Sample water enters a flow cell through this part, passes over a pH strip and leaves again. Datum: the jet's axis on the face of the block below; y to the rear, z up, in mm.

- The strip lies level with that face. It is 10 wide and ends at y 7.
- A 7 × 1 O-ring seals on the strip, and should stay in this part when it is lifted off.
- The water inside the ring is renewed within 3 s at 1 mL/min; pressure up to 0.2 bar.
- A jet tube with an M3 thread comes down on the axis.
- A drain nipple with a spigot of 1.96, 5 long, leaves at the rear. Bubbles should find their way to it.
- M2.5 × 12 screws enter the block at (±9, ±6.5), which is 11 deep.
- Screw heads at x ±18.5, 5.5 across, stay reachable.
- Fresh or salt water; 5 a year.

Seal, jet and drain all meet within a few millimetres, so I mill the lid from solid acrylic, 24 mm square and 5 mm thick. Its sides stay 3.75 mm clear of the block's screw heads.

A recess 0.8 mm deep squeezes the 1 mm ring by 20%. At 8.8 mm across it grips the ring, which is 9 mm outside, so the ring lifts off with the lid. Inside the ring are 38.5 mm² × 0.8 = 31 µL, renewed in 1.9 s.

The M3 hole for the jet goes through the middle. The 1 mm drain starts in the chamber's ceiling, where bubbles collect, 2.9 mm behind the axis. That keeps it just inside the ring and leaves 0.9 mm of wall to the jet. It rises, then runs out at the rear, 2.7 mm up, into a 2 mm seat 5 mm deep for the spigot. Four 2.7 mm holes pass the screws.

CAD program (CadQuery, mm):

```python
"""Cell lid."""

import cadquery as cq

LID_W, LID_T, LID_R = 24, 5, 2
LID_SCREWS = (18, 13)
LID_CLEAR = 2.7
RING_D, RING_CORD, CHAMBER_H = 7, 1, 0.8  # O-ring round a chamber of 30 microlitres
RING_SEAT = RING_D + 2 * RING_CORD - 0.2  # it grips the ring when the lid is lifted
TUBE_D = 3
DRAIN_Y, DRAIN_Z, DRAIN_D, DRAIN_SEAT = 2.9, 2.7, 1, 5
SPIGOT_D = 2
LID_HOLES = [(x * LID_SCREWS[0] / 2, y * LID_SCREWS[1] / 2) for x, y in ((-1, -1), (1, -1), (1, 1), (-1, 1))]

lid = (
    cq.Workplane("XY")
    .rect(LID_W, LID_W)
    .extrude(LID_T)
    .edges("|Z")
    .fillet(LID_R)
    .cut(cq.Workplane("XY").pushPoints(LID_HOLES).circle(LID_CLEAR / 2).extrude(LID_T))
    .cut(cq.Workplane("XY").circle(TUBE_D / 2).extrude(LID_T))  # tapped for the jet
    .cut(cq.Workplane("XY").circle(RING_SEAT / 2).extrude(CHAMBER_H))
)

# the drain rises, then runs out at the back
back = cq.Workplane("XZ", origin=(0, LID_W / 2, DRAIN_Z))
lid = (
    lid.cut(cq.Workplane("XY").center(0, DRAIN_Y).circle(DRAIN_D / 2).extrude(DRAIN_Z + DRAIN_D / 2))
    .cut(back.circle(DRAIN_D / 2).extrude(LID_W / 2 - DRAIN_Y))
    .cut(back.circle(SPIGOT_D / 2).extrude(DRAIN_SEAT))
)

result = lid
```
